- Closes one end of a sheet hood over the motor and guide screw of a hose reel, against spray and fingers.
- Datum: reel axis; x forward, y up.
- Hood: 1.5 mm steel. Its outside passes through (118, 400), (145, 460), (145, 530), (95, 600), (−95, 600), (−145, 530) and stops at (−145, 490), because a hose guide reaches out at the back.
- The guide screw's end stops 23 mm inside the hood's edge and must be covered down to y = 400.
- Nothing limits the part outside the hood.
- No load but handling and wash water.
- Volume: 40 a year.

With no load to carry, this is a flat plate of the hood's own 1.5 mm DC01, laser cut and welded on the hood's edge. Folded tabs and screws would add work to a joint that never has to open, since the hood comes off whole.

The outline follows the hood's outside, 290 mm wide and 200 mm high. At the back it goes on below the hood's edge, to (−145, 460) and (−118, 400), and so mirrors the front. That covers the screw's end down to y = 400. The guide needs its opening along the hood's back, not in the end, so the plate can be whole.

Corners have a 3 mm radius, because the lower ones are exposed to hands. Hood and end are coated together after welding.

CAD program (OpenSCAD, mm):

```openscad
// Hood end.

$fn = 96;

SKIN = 1.5;
HOOD_BOTTOM = 400;
HOOD_WAIST = [460, 530];
HOOD_TOP = 600;
HOOD_HALF = 145;
HOOD_TOP_HALF = 95;
HOOD_MOUTH = 118;

HOOD = [
    [HOOD_MOUTH, HOOD_BOTTOM],
    [HOOD_HALF, HOOD_WAIST[0]],
    [HOOD_HALF, HOOD_WAIST[1]],
    [HOOD_TOP_HALF, HOOD_TOP],
    [-HOOD_TOP_HALF, HOOD_TOP],
    [-HOOD_HALF, HOOD_WAIST[1]],
    [-HOOD_HALF, HOOD_WAIST[0]],
    [-HOOD_MOUTH, HOOD_BOTTOM]
];

// A polygon with its corners rounded by r.
module outline(corners, r) {
    offset(r = r)
        offset(delta = -r)
            polygon(corners);
}

module hood_end() {
    translate([0, 0, -SKIN])
        linear_extrude(SKIN)
            outline(HOOD, r = 3);
}

hood_end();
```
